The forearm of a desktop robot carries its elbow servo and a two-finger gripper. Datum: elbow axis along y, x toward the hand, z up.

Elbow servo: case x −5.8 to 16.5, y −8.8 to 13.5, z ±5.9; ears from y 7.2, holes at x −8.55 and 19.25. Its lead, 3.3 mm high and 1.1 mm thick, leaves the case at x −5.8, y −4.3, z 0. Opposite, a 4.6 mm pin ends at y −14.0, its screw at y −9.7. The upper link's eye ends at y −18.3.

Gripper servo, shaft up at x 79.6, y 7.4: case x 63.1 to 85.4, 11.8 mm wide, bottom z −19; ear tops z −0.7, holes at x 60.35 and 88.15. The second finger's 4.6 mm pin stands at x 79.6, y −8.6 and ends at z 2.1, its screw at z −2.2. Finger teeth start at z 8.1, the second finger's boss at z 6.2.

The gripper's lead, 3.3 × 1.1 mm, returns below. Folded, the upper link comes to z −6.4 at x 24.

Gear teeth push with 22 N at worst. Needed: 50 yearly.

Weight here loads two joints, so the piece is an open frame 12.2 mm deep, in PLA. It prints on its top face, with the windows upright and the gripper servo's seats upward.

It is 24 mm wide at the elbow, 19.2 mm in the middle with 2 mm side walls, and 29.8 mm at the head. The elbow servo goes in from below, between end walls of 5.8 and 7.8 mm that take its ear screws. A cone behind the near wall gives the elbow pin's screw its length.

At the head the underside steps up to z −0.7, where the gripper servo's ears bear against 6.8 mm of material. The second finger's pin has a drilled socket 4 mm deep in the same head. One piece thus fixes the 16 mm between the finger axes, and the teeth cannot push them apart.

Folded, the upper link leaves only 0.3 mm under the forearm. The lead therefore runs in a groove 5 mm wide and 3 mm deep, and a narrow-mouthed slot in the rib keeps it there.

The part in build123d (millimetres):

```python
"""Forearm."""

from build123d import *

SERVO_W = 11.8
SERVO_NOSE, SERVO_TAIL = 5.8, 16.5  # shaft to the output end and to the motor end
SERVO_MID = (SERVO_TAIL - SERVO_NOSE) / 2
CAP_H = 4.5
EAR_Z = 16
EAR_T = 2.3
EAR_SPAN = 32.2
EAR_PITCH = 27.8
EAR_HOLES = (SERVO_MID - EAR_PITCH / 2, SERVO_MID + EAR_PITCH / 2)
EAR_PILOT, EAR_PILOT_DEPTH = 1.6, 7
PIN_PILOT, PIN_PILOT_DEPTH = 1.35, 5.5
POCKET_PLAY = 0.2
END_PLAY = 0.3
SOCKET_PLAY = 0.05
EDGE, LEAD_IN = 0.4, 0.3
PIN_D = 4.6
PIN_L = 8.9
PIN_HEAD_D = 6.4
POINT = 0.3  # length of a 118 degree drill point, in diameters; the pin ends in this cone, and its screw draws it to the middle of the socket
SOCKET_D = PIN_D + 2 * SOCKET_PLAY
FRAME_H, END_WALL = 12.2, 5.8
FRAME_NEAR, FRAME_INNER, FRAME_SEAT = -16.8, -13.6, 7.2  # near wall outside and inside; the ears' seat
POCKET_X0, POCKET_X1 = -SERVO_NOSE - POCKET_PLAY, SERVO_TAIL + POCKET_PLAY
POCKET_HALF = SERVO_W / 2 + POCKET_PLAY
FRAME_X0, FRAME_X1 = POCKET_X0 - END_WALL, POCKET_X1 + END_WALL
SERVO_Y = FRAME_SEAT - EAR_Z
NOTCH_W, NOTCH_PAST = 7, 2.2  # for the lead
BOSS_D, BOSS_TIP_D, BOSS_H = 11.4, 5, 4.2  # behind the pin's socket
FORK_W = 45.2
PIN_Y = -FORK_W / 2 - END_PLAY
CRANK_X0, CRANK_X1, MID_NEAR, MID_FAR, SIDE_WALL = 32, 46, -8.4, 10.8, 2
WINDOW_X, RIB_X, RIB_T = 24.5, 44.4, 2
FLARE_X0, FLARE_X1, HEAD_FAR = 54, 61, 16.4
HEAD_X0, HEAD_X1, HEAD_NEAR = 75.5, 91.6, -13.4
GRIP_X, GRIP_Y, GRIP_Z = 79.6, 7.4, -19  # the gripper servo's shaft and bottom
POST_NEAR, SKIRT_FAR = 4, 4.6  # the post of its rear ear; the skirt before its front ear
GROOVE_Y, GROOVE_W, GROOVE_H, KEEPER_MOUTH = 3.5, 5, 3, 2  # the gripper lead's way in the underside
GEAR_CENTRES = 16
FINGER_Z = 9.7
FINGER_T = 4.4
IDLER_Y = GRIP_Y - GEAR_CENTRES
IDLER_CUP_D = 7.4
IDLER_CUP = 2.9
IDLER_GAP = 0.1  # under the second finger's boss, and again between the rim of its pin's head and the drilled floor of the finger's cup
IDLER_PIN_Z = FINGER_Z + FINGER_T - IDLER_CUP - POINT * (IDLER_CUP_D - PIN_HEAD_D) + IDLER_GAP
UP = (Align.CENTER, Align.CENTER, Align.MIN)


def across(x, y, z=0):
    """A plane at that point whose normal is +y."""
    return Plane((x, y, z), x_dir=(1, 0, 0), z_dir=(0, 1, 0))


def span(x0, x1, y0, y1, z0, z1):
    return Solid.make_box(x1 - x0, y1 - y0, z1 - z0, Plane((x0, y0, z0)))


def pilot(d, depth):
    """A blind hole from z = 0 downward, with its drill's point."""
    with BuildPart() as hole:
        with BuildSketch(Plane.XZ):
            Polygon((0, 0), (0, -depth - POINT * d), (d / 2, -depth), (d / 2, 0), align=None)
        revolve(axis=Axis.Z)
    return hole.part


def pin_socket(depth):
    """The seat of a pivot pin from z = 0 downward: lead-in, socket, conical floor and the screw's pilot hole."""
    with BuildPart() as socket:
        with BuildSketch(Plane.XZ):
            r = SOCKET_D / 2
            Polygon((0, 0), (0, -depth - POINT * SOCKET_D), (r, -depth), (r, -LEAD_IN), (r + LEAD_IN, 0), align=None)
        revolve(axis=Axis.Z)
        add(pilot(PIN_PILOT, depth + PIN_PILOT_DEPTH))
    return socket.part


def side_socket(x, y, z):
    """The plane of a pin's socket in a frame's near wall, looking out of it."""
    return Plane((x, y + FRAME_NEAR, z), x_dir=(1, 0, 0), z_dir=(0, -1, 0))


PIN_SEAT = PIN_L - POINT * (SOCKET_D - PIN_D)
SIDE_SOCKET = PIN_Y + PIN_SEAT - FRAME_NEAR
IDLER_SOCKET = FRAME_H / 2 - IDLER_PIN_Z + PIN_SEAT

top, near_in, far_in = FRAME_H / 2, MID_NEAR + SIDE_WALL, MID_FAR - SIDE_WALL
rear, front = GRIP_X - POCKET_X1, GRIP_X - POCKET_X0  # the gripper servo's pocket
left, right, seat = GRIP_Y - POCKET_HALF, GRIP_Y + POCKET_HALF, GRIP_Z + EAR_Z + EAR_T
post, lead_y = rear - END_WALL, SERVO_Y + CAP_H
with BuildPart() as arm:
    with BuildSketch():
        Polygon((FRAME_X0, FRAME_NEAR), (CRANK_X0, FRAME_NEAR), (CRANK_X1, MID_NEAR), (HEAD_X0, MID_NEAR), (HEAD_X0, HEAD_NEAR), (HEAD_X1, HEAD_NEAR),
                (HEAD_X1, HEAD_FAR), (FLARE_X1, HEAD_FAR), (FLARE_X0, MID_FAR), (FRAME_X1, MID_FAR), (FRAME_X1, FRAME_SEAT),
                (POCKET_X1, FRAME_SEAT), (POCKET_X1, FRAME_INNER), (POCKET_X0, FRAME_INNER), (POCKET_X0, FRAME_SEAT), (FRAME_X0, FRAME_SEAT), align=None)
        # two windows; the second runs on into the gripper servo's pocket
        Polygon((WINDOW_X, FRAME_INNER), (CRANK_X0 - SIDE_WALL / 2, FRAME_INNER), (RIB_X, near_in), (RIB_X, far_in), (WINDOW_X, far_in), align=None, mode=Mode.SUBTRACT)
        Polygon((RIB_X + RIB_T, near_in), (HEAD_X0 - SIDE_WALL, near_in), (HEAD_X0 - SIDE_WALL, left), (front, left), (front, right), (rear, right),
                (rear, POST_NEAR), (post, POST_NEAR), (post, far_in), (RIB_X + RIB_T, far_in), align=None, mode=Mode.SUBTRACT)
    extrude(amount=top, both=True)
    chamfer(arm.edges().group_by(Axis.Z)[0] + arm.edges().group_by(Axis.Z)[-1], EDGE)
    # the step under the head, which the gripper servo's ears lie against
    add(span(post, GRIP_X - SERVO_MID + EAR_SPAN / 2 + POCKET_PLAY, left, HEAD_FAR, -top, seat), mode=Mode.SUBTRACT)
    add(span(front, HEAD_X1, SKIRT_FAR, HEAD_FAR, -top, seat), mode=Mode.SUBTRACT)
    # the elbow lead's notch
    add(span(FRAME_X0, POCKET_X0, lead_y - NOTCH_W / 2, lead_y + NOTCH_W / 2, -top, NOTCH_PAST), mode=Mode.SUBTRACT)
    # the gripper lead's groove, where the folded upper link closes on the forearm, and its keeper in the rib, which it enters edgewise
    with BuildSketch(Plane.YZ.offset(POCKET_X1)):
        with Locations((GROOVE_Y, -top)):
            Rectangle(GROOVE_W, 2 * GROOVE_H)
    extrude(amount=WINDOW_X - POCKET_X1, mode=Mode.SUBTRACT)
    keeper = [(KEEPER_MOUTH / 2, 0), (KEEPER_MOUTH / 2, EDGE), (GROOVE_W / 2, EDGE + (GROOVE_W - KEEPER_MOUTH) / 2), (GROOVE_W / 2, GROOVE_H)]
    with BuildSketch(Plane((RIB_X, GROOVE_Y, -top), x_dir=(0, 1, 0), z_dir=(1, 0, 0))):
        Polygon(*keeper, *[(-y, z) for y, z in keeper[::-1]], align=None)
    extrude(amount=RIB_T, mode=Mode.SUBTRACT)
    # sockets of the elbow pin and the idler finger's pin
    with Locations(across(0, FRAME_INNER)):
        Cone(BOSS_D / 2, BOSS_TIP_D / 2, BOSS_H, align=UP)
    with Locations(side_socket(0, 0, 0)):
        add(pin_socket(SIDE_SOCKET), mode=Mode.SUBTRACT)
    with Locations((GRIP_X, IDLER_Y, top)):
        add(pin_socket(IDLER_SOCKET), mode=Mode.SUBTRACT)
    # pilot holes of the ear screws
    with Locations(*[across(x, FRAME_SEAT) for x in EAR_HOLES]):
        add(pilot(EAR_PILOT, EAR_PILOT_DEPTH), mode=Mode.SUBTRACT)
    with Locations(*[(GRIP_X - x, GRIP_Y) for x in EAR_HOLES]):
        Hole(EAR_PILOT / 2)

result = arm.part
```
